Carries the turning hub of a wire spool, held at one end only. All distances are from the wall it stands on.

- Root: a steel plate 5 mm thick with a 16.2 mm hole, flat against the wall. In front of the plate a circle of 30 mm is free.
- Plastic hub: bore 20.4 from 10.5 to 20.5, narrowing to 16.4 from 82 to 92; its end is at 136.
- Beyond the hub's seat: a washer at 92 to 94, a spring to 114, a washer to 116, all passing a 10 mm shaft, and an M10 lock nut 11.4 high that sets the spring.
- Load: 200 N at 65.5, with the hub turning slowly.
- Dry workshop; 400 a year.

The moment is greatest at the plate, so the shaft is thickest there: 20 mm, then a taper down to 16 mm for the outer bearing. The smaller journal also passes freely through the hub's inner bore. The outer bearing takes 143 N; at the end of the taper that is 8.5 N·m, or 21 MPa, which leaves room for knocks in transport.

S235 is strong enough and welds well. A 16 mm spigot centres the shaft in the plate and ends 1 mm short of the wall, so the plate still lies flat. The 20 mm shoulder sits on the plate's face, with 5 mm of room round it for a fillet weld.

Past the outer journal the shaft is 10 mm, threaded for the lock nut, and ends at 132, inside the hub. All of it is turned from one bar.

The part in build123d (millimetres):

```python
"""Spool shaft. Two journals; the hub's bore narrows from one to the other."""

from build123d import *

SHAFT_D, JOURNAL_D, JOURNAL_L, SHAFT_PLATE = 20, 16, 10, ((80, 230), 5)
HUB_FLANGE = 14
HUB_SEAT = 92
HUB_END = 136


def outline(points, plane=Plane.XY, corner=0):
    """The sketch of a polygon. Its corners are rounded alike, or by a point's third number."""
    with BuildSketch(plane) as sketch:
        Polygon(*[p[:2] for p in points], align=None)
        for x, y, radius in [(*p, corner)[:3] for p in points]:
            if radius:
                fillet(sketch.vertices().sort_by_distance((x, y, 0))[0], radius)
    return sketch.sketch


def turned(profile, mode=Mode.ADD, plane=Plane.XY):
    """A profile of (radius, z), revolved about the plane's z."""
    revolve(outline(profile, Plane(plane.origin, plane.x_dir, -plane.y_dir)), Axis(plane.origin, plane.z_dir), mode=mode)


r, far, seat = SHAFT_D / 2, JOURNAL_D / 2, SHAFT_PLATE[1]
step = HUB_FLANGE + JOURNAL_L - 4
with BuildPart() as shaft:
    turned([(0, 1), (7, 1), (8, 2), (8, seat), (r, seat), (r, step), (far, step + 6), (far, HUB_SEAT - 3), (far - 1, HUB_SEAT - 2), (5, HUB_SEAT - 2),
            (5, HUB_END - 5), (4, HUB_END - 4), (0, HUB_END - 4)])

result = shaft.part
```
